Four of these carry a small belt conveyor on a machine's steel worktop. The belt must finish level with a fixed track, so its height is set at assembly.

Datum: the line where the conveyor's side face, extended downward, meets the worktop.

- The side face is upright, with an M6 thread 75.5 mm above the worktop.
- The worktop has an M6 thread 28 mm out from that face.
- Height adjustment: at least ±2 mm.
- The side plate's upper edge is 98 mm above the worktop, and nothing may stand above it.
- The conveyor overhangs one pair of supports. Loaded with bars, each of these carries 250 N downward; each of the other pair is pulled up by about 40 N.
- Indoor use, wiped clean.
- 96 a year.

With one upright face and one flat one, the support is a plain angle. Ninety-six a year suit laser cutting and one bend, with no tool to pay for. Stainless 304 stands wiping without paint, which a clamped, adjustable joint would scrape off.

The angle is 5 thick, 40 wide and 89.5 high, so it stays below the side plate's edge. Its foot is 42 long, with a 6.6 mm hole at 28. The upright has a vertical slot, 12 × 6.6, centred at 75.5. An M6 screw moves 3 mm either way in it, more than the 2 asked.

Even if the foot bore only at its screw, the worst load of 250 N would act 28 mm away: 7000 N mm on the 139 mm³ left beside the hole, or 50 MPa.

CAD program (build123d, mm):

```python
"""Belt bracket."""

import functools
from build123d import *

HERE = Location()
CLEAR = {3: 3.4, 4: 4.5, 5: 5.5, 6: 6.6, 8: 9, 10: 11, 12: 13.5, 16: 17.5}  # ISO 273 medium
SHEET, BEND_R = 2, 2  # panels, and the inside radius of their bends


def within(outer, inner):
    """Each of the places inner, in each of the places outer."""
    return [a * b for a in outer for b in inner]


def holes(screws, d, depth, place=HERE):
    """Holes of diameter d from the screws' seats to depth, in the piece that stands at place."""
    with Locations(*[place.inverse() * screw * Pos(0, 0, -depth / 2) for screw in screws]):
        Hole(d / 2, depth / 2)


def folded(path, start, end, plane=Plane.XY, t=SHEET, r=BEND_R):
    """Sheet folded along path, which is the sharp outline of one face; the metal lies to its left. r: one inside radius, or one for each bend."""
    face = [Vector(*p) for p in path]
    ways = [(b - a).normalized() for a, b in zip(face, face[1:])]
    left = [Vector(-w.Y, w.X) for w in ways]
    back = [p + (a + b) * (t / (1 + a.dot(b))) for p, a, b in zip(face, left[:1] + left, left + left[-1:])]
    with BuildSketch(plane.offset(start)) as section:
        Polygon(*face, *back[::-1], align=None)
        for k in range(1, len(face) - 1):
            inside = r[k - 1] if isinstance(r, tuple) else r
            corners = (back[k], face[k]) if ways[k - 1].cross(ways[k]).Z > 0 else (face[k], back[k])
            for corner, radius in zip(corners, (inside, inside + t)):
                fillet(section.vertices().sort_by_distance(corner)[0], radius)
    extrude(section.sketch, amount=end - start, dir=plane.z_dir)


TOP = 965
AT_DIAL = Pos(-290, 0, 0)
INLET = -90
OUTLET = 180
DECK = 1065


def station(angle):
    """x runs outward from the dial's axis."""
    return AT_DIAL * Rot(0, 0, angle)


BELTS = [station(INLET), station(OUTLET)]
ROLLER_D = 45
BELT_T = 2
ROLLER_Z = DECK - BELT_T - ROLLER_D / 2
SIDE_Y = 116
SIDE_T = 12
SIDE_OUT = SIDE_Y + SIDE_T
BRACKET_X = (478, 658)
ANGLE_T = 5
AT_BRACKETS = within(BELTS, [Pos(x, side * SIDE_OUT, TOP) * Rot(0, 0, 90 * side) for side in (-1, 1) for x in BRACKET_X])
BRACKET_FOOT_SCREWS = [place * Pos(28, 0, ANGLE_T) for place in AT_BRACKETS]


@functools.cache
def make_bracket():
    with BuildPart() as bracket:
        folded([(0, ROLLER_Z - TOP + 14), (0, 0), (42, 0)], -20, 20, Plane.XZ, ANGLE_T, ANGLE_T)
        holes(BRACKET_FOOT_SCREWS[:1], CLEAR[6], ANGLE_T, AT_BRACKETS[0])
        with BuildSketch(Plane.YZ):  # the belt is set level with the wear track
            with Locations((0, ROLLER_Z - TOP)):
                SlotOverall(12, CLEAR[6], rotation=90)
        extrude(amount=ANGLE_T, mode=Mode.SUBTRACT)
    return bracket.part


result = make_bracket()
```
